On a servo motor's shaft, a reducer's input hub must sit at an exact depth. Design the piece that holds it there.

Heights run from the motor's face. The shaft is 14 mm in diameter, with a shoulder 17 mm across that ends at 4 mm. The hub, 24 mm across, begins at 17 mm. A 5 mm wide key stands on the shaft from 7 mm upward, its top 9 mm from the axis, and it drives the hub directly.

A screw in the shaft's end draws everything together with about 5 kN. The piece turns with the shaft at up to 6,000 rpm, in grease. Between 4 and 17 mm, nothing else comes within 22 mm of the axis. Each robot has two such shafts, so we need 1,200 a year.

The length is the function here: 17 − 4 = 13 mm between two square faces. A plain turned sleeve gives that directly.

Its bore is 14 mm, with 0.5 mm chamfers at each end. That leaves a ring from 15 to 17 mm on the shaft's shoulder, about 45 mm² beside the keyway, so 5 kN presses on it with 110 MPa. C45 steel carries this without settling, which would change the hub's depth. The outside matches the hub at 24 mm, for full support at that end.

The key begins inside the sleeve's length, so a 5 mm keyway is broached right through. It reaches 9.3 mm from the axis, clears the key's top by 0.3 mm and leaves 2.4 mm of wall at its corners, where it is thinnest.

The model, in CadQuery:

```python
"""Wave spacer. Between the motor shaft's shoulder and the wave generator's hub: it sets the cam's depth in the flexspline."""

import cadquery as cq

LEAD_IN = 0.5
WAVE_HUB_D = 24
WAVE_HUB_FROM = 17
FRAME_60 = dict(side=60, pilot=50, pcd=70, m=5, flange=8, shaft=14, reach=30, key=5, brake=30, encoder=24)
SHOULDER_Z = 4
KEYWAY = {14: 9.3, 12: 7.8, 8: 5.4}  # DIN 6885, from the axis


def keyway(unit, z0, z1):
    return cq.Workplane("XY", origin=(0, 0, z0)).box(
        KEYWAY[unit["shaft"]], unit["key"], z1 - z0, centered=(False, True, False)
    )


spacer = (
    cq.Workplane("XY", origin=(0, 0, SHOULDER_Z))
    .circle(WAVE_HUB_D / 2)
    .circle(FRAME_60["shaft"] / 2)
    .extrude(WAVE_HUB_FROM - SHOULDER_Z)
    .faces("|Z")
    .edges()
    .chamfer(LEAD_IN)
    .cut(keyway(FRAME_60, SHOULDER_Z, WAVE_HUB_FROM))
)

result = spacer
```
